Two upright rails form the fixed mast of a 1,000 kg stacker. An inner mast rolls up and down between them. Heights are from the rail's foot, which stands on the chassis floor.

- Guide rollers, 69.6 mm diameter and 20 wide, run inside the rail and press fore and aft. They come in sizes 0.2 mm apart and are picked to suit the channel.
- A brass plug at each roller's end bears sideways on the rail. Its face is 12.3 mm inboard of the rail's back, set by a screw once the mast is welded.
- The inner mast's outside passes 46 mm inboard of that back.
- At full lift the two rollers stand at 1,072 and 1,822 mm, and load each rail with a couple of 3.25 kN·m.
- A lidar looks over the mast: nothing above 1,965 mm.
- A lamp board stands on the back on M3 standoffs at 1,180, 1,300, 1,420 and 1,540 mm.
- 800 rails a year, indoors.

Rolled mast channel in S355 gives the roller track without machining its length. It is sawn to 1,947 mm, which carries it past the upper roller and keeps it below the lidar's view.

The section is 94 × 42 mm with 12 mm walls. Its 70 mm inside leaves the roller 0.4 mm of play. The 42 mm width keeps 4 mm from the inner mast, and the back wall's inner face lies 0.3 mm from the side plug.

The couple of 3.25 kN·m acts on a section modulus of 43,600 mm³, which gives 75 MPa. A roller presses with 3.25 kN·m / 750 mm = 4.3 kN.

The four M3 holes go through the middle of the back wall. That is the neutral line for fore-and-aft bending, so they cost no useful strength. The rail is welded in and powder coated with the chassis. Its inside and the M3 threads are masked, and the track is greased instead: 0.08 mm of powder on each flange would take 0.16 mm of the roller's play, and break up under the rollers.

CAD program (FreeCAD, mm):

```python
"""Outer rail."""

import FreeCAD as App
import Part
from FreeCAD import Vector

GROUND = 26  # gap under the chassis floor; LIGHT_Z and OUTER_TOP also count from the ground
LIGHT_Z = 1398
LIGHT_HOLES = (-180, -60, 60, 180)
BASE_T = 12
BASE_TOP = GROUND + BASE_T
RAIL_D = 94
RAIL_W = 42
RAIL_T = 12
OUTER_TOP = 1985


def rail_section():
    """Rolled mast channel, its back on y = 0, open to +y."""
    outer = RAIL_D / 2
    inner = outer - RAIL_T
    points = [  # without its root radii
        Vector(-outer, 0, 0),
        Vector(outer, 0, 0),
        Vector(outer, RAIL_W, 0),
        Vector(inner, RAIL_W, 0),
        Vector(inner, RAIL_T, 0),
        Vector(-inner, RAIL_T, 0),
        Vector(-inner, RAIL_W, 0),
        Vector(-outer, RAIL_W, 0),
    ]
    return Part.Face(Part.makePolygon(points + points[:1]))


def make_outer_rail():
    rail = rail_section().extrude(Vector(0, 0, OUTER_TOP - BASE_TOP))
    holes = [
        Part.makeCylinder(3 / 2, RAIL_T, Vector(0, 0, LIGHT_Z + z - BASE_TOP), Vector(0, 1, 0))
        for z in LIGHT_HOLES
    ]
    return rail.cut(holes)


result = make_outer_rail()
Part.show(result)
```
